Three push-button boxes hang at the front of a machine table, and each needs a support. That comes to 30 a year, all alike.

Heights are below the table top. The box is 68 x 68 mm and 54 mm high, and its lid should be level with the table. Its underside has two M4 threads, 40 mm apart, with a cable gland midway between them, 17.3 mm over its corners. The frame's front face reaches from 18 to 58 mm. It offers slot-8 grooves: at the corners two upright ones, 40 mm apart, and in the middle one level groove at 38 mm. M5 button-head screws with heads 2.8 mm high go into slot nuts.

People hit the button with the palm: 400 N straight down on the box's centre. The gland's cable leaves downward.

An angle folded from 3 mm steel does it: an upright leg on the frame and a shelf under the box. The shelf's top is 54 mm below the table, so the lid comes out level.

The screw holes are 40 mm apart and 16 mm above the shelf, which is 38 mm below the table. There they fit both the upright grooves and the level one, so one shelf serves all three places.

The box's centre is 40 mm from the frame, so its back stands 6 mm out. That clears the bend and, by 0.2 mm, the screw heads. Between the box's two screw holes a 20 mm hole passes the gland.

400 N at 37 mm from the upright leg bends a section of 60 x 3 mm: 14,800 / 90 = 164 MPa. S355 carries that twice over; soft aluminium sheet of this thickness would be near yielding. The leg bears on the frame down to the bend.

The model, in FreeCAD:

```python
"""Button shelf. z = 0 is the shelf's top, 54 below the table top, and z points up; y = 0 is the frame's front face."""

from math import sqrt
import FreeCAD as App
import Part
from FreeCAD import Vector

CLEAR = {3: 3.4, 4: 4.5, 5: 5.5, 6: 6.6, 8: 9}
TOP = 850
TABLE_T = 18
GRID = 40
UPPER_Z = TOP - TABLE_T - GRID / 2
BUTTON_DROP = 54
BUTTON_Y = 40
SHELF_T = 3
SHELF_W = 60
SHELF_L = 68
SHELF_RISE = 28
SHELF_HOLE = 20
SHELF_BOLT_Z = UPPER_Z - TOP + BUTTON_DROP


def both(x, y):
    return [(-x, y), (x, y)]


def drill(shape, normal, spots, d, depth):
    for spot in spots:
        shape = shape.cut(Part.makeCylinder(d / 2, depth, spot, normal * -1))
    return shape


def bent(x, length, rise, t):
    """The section of a bent sheet: radius t at the inner corners, 2 t at the outer ones beside them."""
    c = 2 * t  # the bend's centre is at y = c, z = t
    k = sqrt(0.5)
    outer = Part.Arc(Vector(x, 0, t), Vector(x, c - 2 * t * k, t - 2 * t * k), Vector(x, c, -t))
    inner = Part.Arc(Vector(x, c, 0), Vector(x, c - t * k, t - t * k), Vector(x, t, t))
    return Part.Face(Part.Wire([
        outer.toShape(),
        Part.makePolygon([Vector(x, c, -t), Vector(x, length, -t), Vector(x, length, 0), Vector(x, c, 0)]),
        inner.toShape(),
        Part.makePolygon([Vector(x, t, t), Vector(x, t, rise), Vector(x, 0, rise), Vector(x, 0, t)]),
    ]))


t = SHELF_T
piece = bent(-SHELF_W / 2, SHELF_L, SHELF_RISE, t).extrude(Vector(SHELF_W, 0, 0))
piece = drill(piece, Vector(0, 1, 0), [Vector(x, t, z) for x, z in both(GRID / 2, SHELF_BOLT_Z)], CLEAR[5], t)
piece = drill(piece, Vector(0, 0, 1), [Vector(x, y, 0) for x, y in both(GRID / 2, BUTTON_Y)], CLEAR[4], t)
piece = drill(piece, Vector(0, 0, 1), [Vector(0, BUTTON_Y, 0)], SHELF_HOLE, t)

result = piece
Part.show(result)
```
